A robot's lower arm carries its cables in an open channel that needs a lid against spatter. Measured forward of and along the arm from the shoulder axis, M6 threads lie at (43, 151), (41, 366), (41, 551), (−68, 139), (−72, 368) and (−73, 567) mm. The channel's mouth runs from 43 mm ahead to 89 mm behind at 380 mm up, and it bows with the arm. The flat rim round it ends 52 mm ahead and 100 mm behind at 410 mm up. Conduits must leave freely below 125 mm and above 580 mm. The arm is stiff without the lid. The shop's tumbler is too short for a piece of this length. 600 a year.

The lid takes no load, so flat 2 mm DC01 sheet will do, laser cut. Its long sides are arcs that follow the arm's bow: at 380 mm up they lie 48 mm ahead and 95 mm behind, which laps the channel by 5 to 6 mm and still stays on the flat rim. Straight sides would lap it unevenly. The ends are cut between 125 and 139 mm and between 562 and 579 mm, where the conduits come out. The corners are rounded to 6 mm. Six 6.6 mm holes hold the sheet about every 200 mm. As it cannot be tumbled, a chamfer mill breaks the edges on both sides, which the powder coat needs and the conduits too.

The part in OpenSCAD (millimetres):

```openscad
// Arm cover.

$fn = 96;

CLEAR_M6 = 6.6;
SHEET = 2;

low_front = [57, 139];
low_back = [-80, 125];
back = [-95, 380];
top_back = [-86, 579];
top_front = [52, 562];
front = [48, 380];
ARM_SCREWS = [[43, 151], [-68, 139], [41, 366], [-72, 368], [41, 551], [-73, 567]];

corner_r = 6;
arc_steps = 64;
eps = 0.1;

// Centre of the circle through three points.
function arc_centre(a, b, c) =
    let (p = b - a, q = c - a, pp = p * p, qq = q * q)
    a + [q.y * pp - p.y * qq, p.x * qq - q.x * pp] / (2 * cross(p, q));

// Points from a through b to c, for arcs of less than half a turn.
function three_point_arc(a, b, c) =
    let (
        m = arc_centre(a, b, c),
        u = a - m,
        v = c - m,
        sweep = atan2(cross(u, v), u * v)
    )
    [for (i = [0 : arc_steps])
        let (t = sweep * i / arc_steps)
        m + [u.x * cos(t) - u.y * sin(t), u.x * sin(t) + u.y * cos(t)]];

module outline() {
    offset(r = corner_r)
        offset(delta = -corner_r)
            polygon(concat(
                three_point_arc(low_back, back, top_back),
                three_point_arc(top_front, front, low_front)
            ));
}

// A flat with round holes.
module holed_plate(places, d, thick) {
    difference() {
        linear_extrude(height = thick)
            children();
        for (p = places)
            translate([p.x, p.y, -eps])
                cylinder(d = d, h = thick + 2 * eps);
    }
}

holed_plate(ARM_SCREWS, CLEAR_M6, SHEET)
    outline();
```
